- Divides a servo's motor case from its gears and carries the gear axes' lower ends. Datum: case's top face, body centre, z up.
- Case: 40.3×20.2; sockets Ø3.9×2 at (±17.7, ±7.7), with 2 mm screws.
- Cover at z 3.9: recess 0.9 deep, inset 0.85, corners cut 1.55 from the screws and rounded R3.
- Motor, x 10.4: face z 0, nose Ø4.4×0.7, hole Ø1.55 at y 6.5, pinion Ø3.8 at z 2.4–4.4.
- Above it: bearing 5×8×2.5 from z 6.1, pin Ø2 from z 7, gear Ø16 at z 4.3–5.6, its mouth Ø8.4.
- x 0.8: bush Ø5×2 from z 0.8, 250 N; wheel Ø16.6 at z 2.9–3.9, fitted after the motor.
- x −10.2: bearing 6×10×2.5 from z 4.6, 420 N; gear skirt Ø12. Below: potentiometer Ø9.5×4, shaft Ø3, ears at z −2.95, 1.7 mm screws at radius 6.6, 115° and 295°.
- Axes within 0.1. Grease, 50 °C, up to 80 °C at the motor. 20,000 yearly.

One moulding in PA6-GF30 holds the lower ends of all three axes, so their spacing there comes from one tool. The seats' mould pins are set after the first shots to reach the 0.1 position.

The 420 N bearing sits on a 5.98 mm post bored 3.2 for the potentiometer's shaft. The wall is 1.4 mm, thinned to about 1.0 where the big wheel passes. With the load 1.45 mm above the shoulder, bending is roughly 35 MPa. Ribs 1.2 mm thick lead it to the walls.

Over the motor stands a 7 mm tower. Its bore centres the nose, and its top carries the small bearing and the pin. A window and a flat on one side let the wheel reach the pinion and swing in tilted.

A peg clocks the motor. Four spigots locate the case. Eight small crush ribs on the lip are tight in the cover's recess, so the cover centres without play: the four on the long sides by 0.03 mm, the four at the ends by 0.08 mm, as they stand where the recess's corners begin to round.

The model, in CadQuery:

```python
"""Deck. The model's z 0 is the case's top face; the Z_ heights run from the servo's base, 21.2 mm below it."""

import cadquery as cq
from math import cos, radians, sin, sqrt, tan

LENGTH = 40.3
WIDTH = 20.2
CORNER_R = 0.9
SEAM = 0.15  # edge break at the joints of the case
DRAFT = 0.6
LEAD_IN = 0.3
INSIDE_R = 0.4
Z_DECK = 21.2
Z_TOP = 25.1
SCREW_X, SCREW_Y = 17.7, 7.7
SCREWS = [(sx * SCREW_X, sy * SCREW_Y) for sx in (-1, 1) for sy in (-1, 1)]
X_MOTOR = 10.4
X_MIDDLE = X_MOTOR - 9.6
X_OUTPUT = X_MIDDLE - 11
SCREW_HOLE_D = 2.1
SEAT_LEAD_IN = 0.2
END_PLAY = 0.1  # at each of the three faces on the middle pin
FLOAT = 0.2
WHEEL_GAP = 0.35  # beside the tips of a wheel
MIDDLE_PIN_L = 13.8
CUP_PIN_L = 7.8
BUSH_L = 2
BUSH_SEAT_D = 4.95
PIN_SEAT_D = 2.02
Z_DECK_BUSH = 22.0
Z_COVER_BUSH = Z_DECK_BUSH + FLOAT + MIDDLE_PIN_L - BUSH_L
Z_CUP_PIN = Z_COVER_BUSH + BUSH_L - CUP_PIN_L
Z_CUP = 25.5
CUP_MOUTH_L = 1.8
MR85ZZ_BORE, MR85ZZ_WIDTH = 5, 2.5
MR106_BORE, MR106_WIDTH = 6, 2.5
RING_T = 0.4
RING_PLAY = 0.02
RELIEF = 0.3
Z_CUP_BEARING = Z_CUP + CUP_MOUTH_L
Z_OUTPUT = 25.8
SKIRT_D = 12
Z_COUPLER = Z_OUTPUT + MR106_WIDTH + RELIEF
DECK_H = Z_TOP - Z_DECK
Z_DECK_UNDER, Z_DECK_FLOOR = 22.4, 23.7
DECK_SPIGOT_D, DECK_SPIGOT_L = 3.7, 1.8
LIP_H, LIP_T, LIP_INSET, LIP_TO_SCREW, LIP_PLAY = 0.8, 0.7, 0.95, 1.65, 0.1
CRUSH_R, CRUSH_TIGHT, CRUSH_X, CRUSH_Y = 0.3, 0.03, 12, 3.2  # small ribs on the lip centre the top cover without play
WELL_R, LIP_NOTCH_W = 3, 4
BUSH_BOSS_D = 7.4
FOOT_D, POST_ROOT_R, WHEEL_ROOM_D = 9, 0.15, 16.9
PEG_R = 6.5
PEG_D = 1.5
PEG_L = 0.9
PEG_BOSS_D = 3
RIB_T, RIB_PITCH, RIBS = 1.2, 2.4, 3
Z_PEDESTAL = Z_OUTPUT - FLOAT
TOWER_D, TOWER_FLAT, TOWER_BORE_D = 7, 3.05, 4.45
WINDOW_X, Z_WINDOW, Z_TOWER = -1.0, 26.1, 27.0
POT_D = 9.5
POT_H = 4.0
POT_HOLE_D = 3.2
POT_PLAY, POT_RING_T, POT_GAP = 0.1, 0.9, 0.15  # the gap over it lets the screws clamp its ears on the bosses
POT_SCREW_R, POT_SCREW_ANGLE, POT_BOSS_D = 6.6, 115, 3.4
POT_SCREW_L = 4.5
POT_PILOT_D = 1.35
UP = cq.Vector(0, 0, 1)
DOWN = cq.Vector(0, 0, -1)


def level(z, x=0.0, y=0.0):
    return cq.Workplane("XY", origin=(x, y, z))


def drafted(size, height):
    return size - height * tan(radians(DRAFT))


def polar(r, degrees, x=0.0):
    return x + r * cos(radians(degrees)), r * sin(radians(degrees))


def lead_in(d, size, x, z, direction):
    """The chamfer at the mouth of a bore that runs up or down from here."""
    return cq.Solid.makeCone(d / 2 + size, d / 2, size, cq.Vector(x, 0, z), direction)


def octagon(inset, to_screw, z, height):
    """The gear room's block: inset from the body's sides, its corners cut off to_screw short of the case screws."""
    x, y = LENGTH / 2 - inset, WIDTH / 2 - inset
    return (
        level(z)
        .rect(2 * x, 2 * y)
        .extrude(height)
        .edges("|Z")
        .chamfer(x + y - SCREW_X - SCREW_Y + to_screw * sqrt(2))
        .edges("|Z")
        .fillet(WELL_R)
    )


POT_SCREWS = [polar(POT_SCREW_R, POT_SCREW_ANGLE + turn, X_OUTPUT) for turn in (0, 180)]
CRUSH_INSET = LIP_INSET - LIP_PLAY - CRUSH_TIGHT + CRUSH_R
CRUSH_RIBS = [(sx * x, sy * y) for x, y in ((CRUSH_X, WIDTH / 2 - CRUSH_INSET), (LENGTH / 2 - CRUSH_INSET, CRUSH_Y)) for sx in (-1, 1) for sy in (-1, 1)]


def pinion_room():
    """What the mould's core takes out of the deck's tower: the seat of the motor's nose, the pinion's room and its window toward the first wheel."""
    plan = (
        cq.Sketch()
        .circle(TOWER_D / 2 + 0.2)
        .push([(WINDOW_X + TOWER_D / 2, 0)])
        .rect(TOWER_D, 2 * TOWER_D, mode="s")
        .reset()
        .circle(TOWER_BORE_D / 2)
        .clean()
    )
    mouth = cq.Solid.makeCone(
        TOWER_BORE_D / 2 + SEAT_LEAD_IN, TOWER_BORE_D / 2 - SEAT_LEAD_IN, 2 * SEAT_LEAD_IN, cq.Vector(X_MOTOR, 0, 0), UP
    )
    return level(0, X_MOTOR).placeSketch(plan).extrude(Z_WINDOW - Z_DECK, taper=DRAFT).union(mouth)


def bearing_post():
    """The post of the lower output bearing, from the deck's floor up."""
    shoulder = Z_PEDESTAL - Z_DECK_FLOOR
    z = Z_DECK_FLOOR - Z_DECK
    return (
        level(z, X_OUTPUT)
        .circle(MR106_BORE / 2 + RING_T)
        .extrude(shoulder)
        .union(level(z, X_OUTPUT).circle((MR106_BORE - RING_PLAY) / 2).extrude(shoulder + MR106_WIDTH))
        .edges(cq.selectors.RadiusNthSelector(0))
        .edges("<Z")
        .fillet(POST_ROOT_R)
        .faces(">Z")
        .chamfer(LEAD_IN)
    )


under, floor = Z_DECK_UNDER - Z_DECK, Z_DECK_FLOOR - Z_DECK
deck = (
    level(0)
    .placeSketch(cq.Sketch().rect(LENGTH, WIDTH).vertices().fillet(CORNER_R))
    .extrude(DECK_H, taper=DRAFT)
    .faces(">Z")
    .chamfer(SEAM)
)
deck = deck.union(octagon(LIP_INSET, LIP_TO_SCREW, DECK_H, LIP_H).faces(">Z").chamfer(SEAM))  # locates the top cover
crush_rib = (
    cq.Workplane("XZ", origin=(0, 0, DECK_H))
    .polyline([(0, 0), (CRUSH_R, 0), (CRUSH_R, LIP_H / 2), (CRUSH_R / 3, LIP_H / 2 + LIP_H / 3), (0, LIP_H / 2 + LIP_H / 3)])
    .close()
    .revolve(360, (0, 0), (0, 1))
    .val()
)
deck = deck.union(level(0).pushPoints(CRUSH_RIBS).eachpoint(lambda loc: crush_rib.moved(loc), True))
deck = deck.cut(octagon(LIP_INSET + LIP_T, LIP_TO_SCREW + LIP_T, floor, DECK_H).faces("<Z").edges().fillet(INSIDE_R))
deck = deck.cut(octagon(LIP_INSET + LIP_T, LIP_TO_SCREW + LIP_T, 0, under).faces(">Z").edges().fillet(INSIDE_R))
# the lip is open where the cup gear's rim passes
deck = deck.cut(level(DECK_H, LENGTH / 2).rect(4 * LIP_T + 2 * LIP_INSET, LIP_NOTCH_W).extrude(LIP_H))
# spigots that enter the centre case
deck = deck.union(
    level(0).pushPoints(SCREWS).circle(DECK_SPIGOT_D / 2).extrude(-DECK_SPIGOT_L).faces("<Z").chamfer(LEAD_IN)
)
deck = deck.cut(level(0).pushPoints(SCREWS).circle(SCREW_HOLE_D / 2).extrude(DECK_H, both=True))

# ribs lead the output gear's tooth load into the walls
rib_h = DECK_H + LIP_H - floor
rib_l = LENGTH / 2 + X_OUTPUT - LIP_INSET - LIP_T / 2
deck = (
    deck.union(level(floor, X_OUTPUT).circle(FOOT_D / 2).extrude(rib_h))
    .union(
        level(floor, X_OUTPUT)
        .rarray(RIB_PITCH, 1, RIBS, 1)
        .rect(RIB_T, WIDTH - 2 * LIP_INSET - LIP_T)
        .extrude(rib_h)
    )
    .union(level(floor, X_OUTPUT - rib_l / 2).rect(rib_l, RIB_T).extrude(rib_h))
)
# room for the output gear's skirt
deck = deck.cut(level(Z_PEDESTAL - RELIEF - Z_DECK, X_OUTPUT).circle(SKIRT_D / 2 + WHEEL_GAP).extrude(LIP_H))
deck = deck.union(bearing_post())
# the post is relieved for the first wheel, on the side that the tooth load pushes away from
deck = deck.cut(level(floor, X_MIDDLE).circle(WHEEL_ROOM_D / 2 - 0.02).extrude(Z_COUPLER - Z_DECK_FLOOR))
deck = deck.cut(level(0, X_OUTPUT).circle(POT_HOLE_D / 2).extrude(Z_COUPLER - Z_DECK))
deck = deck.cut(lead_in(POT_HOLE_D, LEAD_IN, X_OUTPUT, under, UP))

# seat of the middle pin's bush
boss = Z_DECK_BUSH + BUSH_L - END_PLAY - Z_DECK
deck = (
    deck.union(level(0, X_MIDDLE).circle(BUSH_BOSS_D / 2).extrude(boss))
    .cut(level(Z_DECK_BUSH - Z_DECK, X_MIDDLE).circle(BUSH_SEAT_D / 2).extrude(BUSH_L))
    .cut(lead_in(BUSH_SEAT_D, SEAT_LEAD_IN, X_MIDDLE, boss, DOWN))
)

# peg that enters the motor's front face
deck = deck.union(level(0, X_MOTOR, PEG_R).circle(PEG_BOSS_D / 2).extrude(under)).union(
    level(0, X_MOTOR, PEG_R).circle(PEG_D / 2).extrude(-PEG_L).faces("<Z").chamfer(LEAD_IN)
)
# collar that centres the motor's nose and stops its can
deck = deck.union(level(0, X_MOTOR).circle(TOWER_D / 2).extrude(under))
# tower over the motor pinion, which carries the cup gear's bearing
tower = (
    cq.Sketch()
    .circle(TOWER_D / 2)
    .push([(-TOWER_FLAT - TOWER_D / 2, 0)])  # lets the first gear swing out
    .rect(TOWER_D, TOWER_D, mode="s")
    .reset()
    .clean()
)
deck = deck.union(level(floor, X_MOTOR).placeSketch(tower).extrude(Z_TOWER - Z_DECK_FLOOR, taper=DRAFT))
deck = deck.union(
    level(Z_TOWER - Z_DECK, X_MOTOR).circle(MR85ZZ_BORE / 2 + RING_T).extrude(Z_CUP_BEARING - Z_TOWER)
).union(
    level(Z_TOWER - Z_DECK, X_MOTOR)
    .circle((MR85ZZ_BORE - RING_PLAY) / 2)
    .extrude(Z_CUP_BEARING + MR85ZZ_WIDTH - FLOAT - Z_TOWER)
    .faces(">Z")
    .chamfer(LEAD_IN)
)
# each gear pin is captive between the deck and the top cover
deck = deck.cut(level(Z_CUP_PIN - FLOAT - Z_DECK, X_MOTOR).circle(PIN_SEAT_D / 2).extrude(CUP_PIN_L))
deck = deck.cut(lead_in(PIN_SEAT_D, LEAD_IN, X_MOTOR, Z_CUP_BEARING + MR85ZZ_WIDTH - FLOAT - Z_DECK, DOWN))
deck = deck.cut(pinion_room())

# ring that centres the potentiometer
deck = deck.union(
    level(0, X_OUTPUT).circle(POT_D / 2 + POT_PLAY + POT_RING_T).circle(POT_D / 2 + POT_PLAY).extrude(under)
)
# bosses for its two screws
z_boss = under - POT_GAP - POT_H
for x, y in POT_SCREWS:
    deck = deck.union(
        cq.Solid.makeCone(
            drafted(POT_BOSS_D / 2, POT_H + POT_GAP), POT_BOSS_D / 2, POT_H + POT_GAP, cq.Vector(x, y, z_boss), UP
        )
    ).cut(level(z_boss, x, y).circle(POT_PILOT_D / 2).extrude(POT_SCREW_L))

result = deck
```
